The battery of a small outdoor robot is reached through an opening in its flat steel deck, and we need the lid. The opening is 130 × 160 mm with 8 mm corners. From its centre, the deck has M3 threads at ±73 across and ±84 along. The flat part of the deck reaches 100 mm to each side, 126 forward and 119 back.

Mist and rain fall on the lid, and no water may reach the battery. The seal is a foam tape 4 mm wide and 1.5 mm thick, which wants squeezing by about a third. Trainees handle the lid often with bare hands. It carries no load but a resting hand. One is needed a year.

The lid has to press a soft seal evenly and feel smooth. A flat PLA print feels smooth and needs no tool for a single piece, and at 5 mm thick, with eight screws, it presses evenly. It measures 170 × 196 × 5 mm, with 12 mm corners and a 0.6 mm chamfer round the top.

The underside has a recess 141 × 171 mm and 1 mm deep. The foam lies along its edge, just outside the opening, and projects 0.5 mm. Where the rim lands on the deck, the foam is squeezed from 1.5 to 1.0 mm, however hard the screws are turned. It lands at the eight screws, and lifts by about 0.1 mm between them. The screw holes lie outside the recess, so the tape runs unbroken. A drop can still creep in along the screws' threads, which the lid doesn't seal. The deck's designer is therefore asked to close every thread at the bottom and make it at least 5 mm deep; M3 × 8 screws reach 3 mm below the lid.

A lid 3 mm thick, with screws only at its corners, wouldn't keep the rain out. Foam squeezed by a third pushes back with about 0.03 N/mm², or 0.12 N on each millimetre of tape. Along the 168 mm between screws, that force would bow such a lid by almost 5 mm, so it would rise until the foam midway had lost nearly all its squeeze. The lid is therefore 5 mm thick. It also has four more screws on its centre lines, at ±78 across and ±91 along, and the deck's designer is asked for M3 threads to match, closed like the others. Half the span divides the bow by 2⁴ = 16, and the thicker rim divides it by (5/3)³ = 4.6. That leaves 5 / 16 / 4.6, or about 0.1 mm, so the foam midway keeps 0.4 mm of its 0.5 mm squeeze.

The recess also thins the middle to 4 mm, which is enough for a hand. The lid is printed with its show face on the bed, so that face comes out smooth and the recess needs no support.

CAD program (CadQuery, mm):

```python
"""Hatch."""

import cadquery as cq

CLEAR = {2.2: 2.5, 2.9: 3.2, 3: 3.4, 4: 4.5, 5: 5.5, 6: 6.6, 8: 9}  # clearance holes
HATCH_W = 170
HATCH_L = 196
HATCH_T = 5
HATCH_R = 12
HATCH_SCREWS = (146, 168)
HATCH_MID_SCREWS = [(-78, 0), (78, 0), (0, -91), (0, 91)]  # keep the lid from bowing off its seal
HATCH_RECESS = (141, 171, 13)
HATCH_RECESS_DEEP = 1


def rounded_plate(width, length, radius, thickness):
    return (
        cq.Workplane("XY")
        .rect(width, length)
        .extrude(thickness)
        .edges("|Z")
        .fillet(radius)
    )


hatch = (
    rounded_plate(HATCH_W, HATCH_L, HATCH_R, HATCH_T)
    .faces(">Z")
    .edges()
    .chamfer(0.6)
)
hatch = (
    hatch.faces(">Z")
    .workplane(origin=(0, 0, HATCH_T))
    .rarray(*HATCH_SCREWS, 2, 2)
    .hole(CLEAR[3])
)
hatch = (
    hatch.faces(">Z")
    .workplane(origin=(0, 0, HATCH_T))
    .pushPoints(HATCH_MID_SCREWS)
    .hole(CLEAR[3])
)
hatch = hatch.cut(rounded_plate(*HATCH_RECESS, HATCH_RECESS_DEEP))  # for the gasket

result = hatch
```
